The left forearm of a toy robot ends in a gripping hand, lit from inside in clear blue. This is its front half. The hand is an ornament and lifts nothing.

Datum: forearm axis (x = 0), shoulder axis (z = 0), seam (y = 0).
- The upper arm ends in a round stub, 16 mm across, from z = -13.6 to -35. At z = -23 it has a 5.5 mm opening in its front wall and a 7.7 mm one in its rear wall, and a 3 mm LED shines down from its end.
- The upper arm's shoulder armour hangs beside the forearm down to z = -23, and is 17 mm from the axis at z = -20. A collar round the upper arm comes nearer, to 14.2 mm at z = -15.3.
- The rear half has tubes for 2.6 × 8 thread-forming screws at z = -23 and -53, with 5.45 mm sockets 1.2 mm deep. Tabs on each half reach 2.5 mm past the seam, behind the other's wall; the rear half's stand at z = -23.5 and -55, on both sides.
- The body comes within 30 mm of the axis.
- The forearm must stay on under a 90 N pull. Fingers get the first blow in many 850 mm drops.
- The mould may have two slides at most; 100,000 a year.

Light has to reach the fingertips, so the half is one hollow moulding in transparent ABS. Walls are about 1.1 mm, and palm, thumb and fingers are cored to leave 1.2 to 1.4 mm at their faces and up to 2.4 mm at their sides. The outer finger's core runs on into the tip, to 10.8 mm from the seam, where it is 1.2 to 1.4 mm thick at its end. That leaves 1 to 1.8 mm round it, least at the groove of the joint, and 2.2 mm at the corner of the tip. A core that stopped at this joint would leave the last 9 mm or so solid: 6.6 mm deep and over 4 mm across, four times the wall. It would sink, could hide voids and would slow every shot. The middle finger's core is 0.7 mm larger all round for the same reason, as its sides would otherwise be up to 3 mm thick. The rear half's designer is asked for the same two cores, so that their edges meet at the seam, where the clear plastic shows them.

Separate fingers would leave gaps that need slides. Here the outer finger starts 5 mm from the seam and the middle one ends at 6.8 mm, so they lie against each other. Everything draws straight out from the seam. As one piece, the fingers also back each other in a fall. The thumb stands alone, nearly 3 mm from their tips.

A 16.4 mm neck fits round the stub. The boss at z = -23 passes through the stub's opening into the rear half's socket, so the screw that closes the forearm also holds it on. Boss and rear tube share a 90 N pull. The stub's wall bears on the boss 8.6 mm from its root, so 45 N bends it with 390 N mm; on a section modulus of 16 mm³ that is about 24 MPa. Shear on its 17 mm² adds under 3 MPa. ABS yields at some 40 MPa, so the boss holds. The second boss, at z = -53, closes the wrist. Boss roots have 0.6 mm radii.

The model, in FreeCAD:

```python
"""Hand front."""

import math
import FreeCAD as App
import Part
from FreeCAD import Vector

FRONT = -1  # the side of the seam, along y, on which this half lies
WALL, THIN = 1.2, 1.1  # wall of the robot's white shells, which also sets the corner radii here; wall of clear pieces such as this one
DRAFT, DRAFT_MIN = 2, 0.6  # of the skins at their seams; of ribs, bosses and pockets
CORNER_R = WALL / 2


def oblong(x0, x1, z0, z1):
    return [(x0, z0), (x1, z0), (x1, z1), (x0, z1)]


SCREW_D = 2.6
PILOT_D, PILOT_L, BOSS_D = 2.2, 20, 2 * SCREW_D
TAB_T, TAB_W, TAB_L, TAB_PLAY = 0.9, 2, 2.5, 0.1
ELBOW_SCREW_Z = -23
FOREARM_TABS = [(16, -20.5), (17, -52)]
FOREARM = [(-14, 8.2), [(-14.1, 11), (-18, 14.6), (-25, 17), (-35, 18), (-47, 17.6)]]
FOREARM_IN = [[(-15.4, 10.3), (-18.7, 13.7), (-25.2, 15.9), (-35, 16.9), (-46.3, 16.5)]]
WRIST = [(-49, 16.5), (-56.5, 16), (-57, 17), (-59.5, 16.8), (-62, 14), (-63, 1), (-63, 0)]
WRIST_IN = [(-48.6, 15.4), (-59.2, 14.9), (-60.9, 13.3), (-61.8, 1), (-61.8, 0)]
FOREARM_DISC = (-35, [(12, 10), (19.3, 9.6), (20.4, 8), (21, 1.5), (21, 0)], [(10, 8.9), (18.7, 8.4), (19.3, 7.4), (19.9, 1), (19.9, 0)])
FOREARM_PLATE = [(6, -20), (6, -35), (-6.5, -41), (-6.5, -46), (10, -46), (10, -20)]
PALM = [(-11, -58), (-13, -67), (-5, -72), (1, -69.5), (7.5, -72), (11, -68), (10.4, -64.5), (5.5, -58)]
FINGER = [(3, -60), (9.5, -58.5), (15.3, -63.5), (16.3, -68), (15.3, -69.3), (16, -70.8), (14.3, -77), (12.8, -77.7), (12.7, -79.3), (8, -84.5), (6.4, -84.4), (5.6, -85.9), (-0.5, -88.3), (-3.5, -85), (-2.8, -82.3), (3.5, -78), (5, -73)]
SIDE_FINGER = [(3.6, -60.5), (7.5, -58.8), (12.3, -63.5), (13, -68), (12.1, -69.2), (12.7, -70.6), (11.6, -75.8), (10.3, -76.5), (10.2, -77.9), (6.7, -82.2), (5.4, -82.2), (4.7, -83.6),
               (-0.3, -86.5), (-2.8, -84.8), (-2.3, -82.8), (4, -78.4), (5.6, -73)]
THUMB = [(-10, -60), (-13.3, -68), (-12.7, -73), (-11.6, -74), (-11.8, -75.5), (-7, -81.5), (-4, -79.5), (-5, -73), (-1, -60)]
FINGER_IN = [(5, -60), (8, -60), (12.9, -64.7), (13.6, -69.5), (12, -76), (6.1, -82.3), (0, -85.8), (-1.2, -84.2), (5.5, -79.3), (7.2, -73)]
SIDE_FINGER_IN = [(5.4, -60.4), (7.2, -60.4), (10.9, -64.2), (10.9, -72.5), (8.6, -77.6), (6.1, -80.9), (4.8, -81.3), (-0.1, -85), (-1, -83.5), (5, -79.2), (7.5, -73)]  # past the last joint into the tip
THUMB_IN = [(-8.8, -60), (-11.7, -68.3), (-10.3, -74), (-7, -79), (-6, -78.4), (-6.7, -73), (-3.5, -60)]
KNUCKLES, HAND_SCREW = [(9, -68.5), (8.2, -75.3), (2, -82.5)], (0, -53)


def slope(degrees):
    return math.tan(math.radians(degrees))


def joined(shape, others):
    for other in others:
        shape = shape.fuse(other).removeSplitter()
    return shape


def outline(corners, y, grow=0.0):
    """A closed wire through corners (x, z) at y, moved outward by grow."""
    flat = [Vector(x, z, 0) for x, z in corners]
    turn = math.copysign(1, sum(a.cross(b).z for a, b in zip(flat, flat[1:] + flat[:1])))
    moved = []
    for before, p, after in zip(flat[-1:] + flat, flat, flat[1:] + flat[:1]):
        a = (p - before).normalize().cross(Vector(0, 0, turn))
        b = (after - p).normalize().cross(Vector(0, 0, turn))
        q = p + (a + b) * (grow / max(1 + a.dot(b), 0.2))
        moved.append(Vector(q.x, y, q.y))
    return Part.makePolygon(moved + moved[:1])


def prism(corners, y0, y1, draft=1.0, grow=0.0):
    """An outline in x and z drawn from y0 to y1, narrowing by draft on the way; it has its size (plus grow) at y0."""
    ends = [(y0, grow), (y1, grow - abs(y1 - y0) * slope(draft))]
    return Part.makeLoft([outline(corners, y, more) for y, more in ends], True, True)


def post(start, end, d, draft=1.0):
    """A round post along y, d across at start, that narrows by draft toward end (and widens, if draft is negative)."""
    way = end - start
    long = way.Length
    cone = Part.makeCone(d / 2, d / 2 - long * slope(draft), long)
    x_dir = Vector(-1, 0, 0)
    cone.Placement = App.Placement(start, App.Rotation(x_dir, way.cross(x_dir), way, "ZXY"))
    return cone


def turned(runs, origin, axis, start):
    """An outline of (place along the axis, radius) revolved by half a turn about the axis, from the direction start.

    It runs through corners (place, radius) and curves [(place, radius), ...].
    """
    runs = [run if isinstance(run, list) else [run] for run in runs]
    edges = []
    for run, after in zip(runs, runs[1:] + runs[:1]):
        points = [origin + axis * s + start * r for s, r in run]
        if len(points) > 1:
            parameters = [0.0]
            for a, b in zip(run, run[1:]):
                parameters.append(parameters[-1] + math.dist(a, b))
            curve = Part.BSplineCurve()
            curve.interpolate(Points=points, Parameters=parameters)
            edges.append(curve.toShape())
        s, r = after[0]
        edges.append(Part.makeLine(points[-1], origin + axis * s + start * r))
    return Part.Face(Part.Wire(edges)).revolve(origin, axis, 180)


def half_disc(z, runs, way=1):
    """Half of a round ornament whose axis lies along x in the seam."""
    return turned([(runs[0][0] - 1, 0), *runs], Vector(0, 0, z), Vector(way, 0, 0), Vector(0, 0, -FRONT * way))


def half_turned(runs):
    """Half of a round body whose axis lies along z in the seam."""
    return turned(runs, Vector(0, 0, 0), Vector(0, 0, 1), Vector(FRONT, 0, 0))


def cushion(corners, y0, y1, edge, grow=0.0):
    """A prism from y0 to y1 whose far edge is bevelled."""
    way, long = math.copysign(1, y1 - y0), abs(y1 - y0)
    levels = [(y0, grow), (y1 - way * edge, grow - (long - edge) * slope(DRAFT)), (y1, grow - long * slope(DRAFT) - edge)]
    return Part.makeLoft([outline(corners, y, more) for y, more in levels], True, True)


def screw_boss(x, z, tip, root):
    """A boss along y from its tip to the wall toward root, cored down to that wall."""
    mouth = Vector(x, tip, z)
    # The cored hole of a thread-forming screw.
    pilot = post(mouth, mouth + Vector(0, math.copysign(PILOT_L, root - tip), 0), PILOT_D, DRAFT_MIN)
    return post(mouth, Vector(x, root, z), BOSS_D, -DRAFT_MIN).cut(pilot)


def seam_tabs(room, places):
    """Tabs on the wall of this room, next to the places; the ends that stand past the seam have a lead-in."""
    tabs = []
    for x, z in places:
        near = room.distToShape(Part.Vertex(x, 0, z))[1][0][0]
        inward = Vector(near.x - x, 0, near.z - z).normalize()
        across = inward.cross(Vector(0, 1, 0))

        def place(depth, u, v):
            return Vector(near.x, FRONT * depth, near.z) + inward * u + across * v

        def section(depth):
            more = depth * slope(DRAFT_MIN)
            corners = oblong(-WALL, TAB_W + more, -TAB_T / 2 - more, TAB_T / 2 + more)
            points = [place(depth, u, v) for u, v in corners]
            return Part.makePolygon(points + points[:1])

        # The play and the lead-in past the seam, as (depth, distance from the wall)
        past = [(0, -2), (0, TAB_PLAY), (1 - TAB_L, 2 * TAB_PLAY), (-TAB_L, TAB_W - 1), (-TAB_L - 0.5, TAB_W - 0.6), (-TAB_L - 0.5, -2)]
        points = [place(depth, u, -2) for depth, u in past]
        gap = Part.Face(Part.makePolygon(points + points[:1])).extrude(across * 4)
        tabs.append(Part.makeLoft([section(-TAB_L), section(50)], True, True).cut(gap))
    return tabs


def hollowed(outside, room, kept):
    """A half shell: its outside less its room, in which the bosses and ribs are kept; these may stand past the seam."""
    def past(more):
        return Part.makeBox(160 + 2 * more, 40 + more, 380 + 2 * more, Vector(-40 - more, 0, -100 - more))

    space = joined(room, [past(1)])
    for feature in kept:
        space = space.cut(feature)
    return joined(outside, [past(0)]).cut(space.removeSplitter()).removeSplitter()


def forearm_body(nose, nose_in):
    """Outside and room of half a forearm, with the discs on its sides and the plate on its front."""
    disc_z, disc, disc_in = FOREARM_DISC
    top, neck_r = FOREARM[0]
    plate = half_turned([(top, 0), [(z, r + 0.8) for z, r in FOREARM[1]], (FOREARM[1][-1][0], 0)])
    plate = plate.common(prism(FOREARM_PLATE, -8, -25, 1))
    outside = half_turned([(top + 0.5, 0), *FOREARM, *nose])
    outside = joined(outside, [half_disc(disc_z, disc, way) for way in (1, -1)] + [plate])

    room = half_turned([(top + 2, 0), (top + 2, neck_r), (top - THIN, neck_r), *FOREARM_IN, *nose_in])
    room = joined(room, [half_disc(disc_z, disc_in, way) for way in (1, -1)])
    # Round the room at the end of the wrist and around the discs
    centres = [Vector(0, 0, z) for z, r in nose_in[1:3]]
    centres += [Vector(way * disc_in[1][0], 0, disc_z) for way in (1, -1)]
    corners = [e for e in room.Edges
               if isinstance(e.Curve, Part.Circle) and any((e.Curve.Center - c).Length < 0.001 for c in centres)]
    return outside, room.makeFillet(CORNER_R, corners)


def forearm_half(outside, room, screw):
    screws = [(0, ELBOW_SCREW_Z), screw]
    posts = [screw_boss(x, z, 0, -25) for x, z in screws]
    tabs = seam_tabs(room, [(way * x, z) for x, z in FOREARM_TABS for way in (1, -1)])
    half = hollowed(outside, room, posts + tabs)

    def at_root(edge):
        """Whether this edge runs around a boss, down at the wall."""
        points = edge.discretize(5)
        return any(all(p.y < -1 and abs(math.hypot(p.x - x, p.z - z) - BOSS_D / 2) < 0.4 for p in points) for x, z in screws)

    return half.makeFillet(CORNER_R, [e for e in half.Edges if at_root(e)])


outside, room = forearm_body(WRIST, WRIST_IN)
hand = joined(outside, [
    cushion(PALM, 0, FRONT * 11.5, 1.5),
    cushion(THUMB, 0, FRONT * 7, 1),
    cushion(FINGER, 0, FRONT * 6.8, 0.5, 0.2),  # the middle finger
    cushion(SIDE_FINGER, FRONT * 5, FRONT * 12.2, 0.6),  # and the outer one
    *[post(Vector(x, FRONT * 11.8, z), Vector(x, FRONT * 12.8, z), 2.8, 12) for x, z in KNUCKLES],
])
hollow = joined(room, [
    cushion(PALM, 0, FRONT * 10.3, 1.2, -1.2),
    prism(FINGER_IN, 0, FRONT * 5.6, 1, 0.7),  # leave no side of a finger over 2.4 thick
    prism(SIDE_FINGER_IN, 0, FRONT * 10.8, 1),
    prism(THUMB_IN, 0, FRONT * 5.8, 1),
])

result = forearm_half(hand, hollow, HAND_SCREW)
Part.show(result)
```
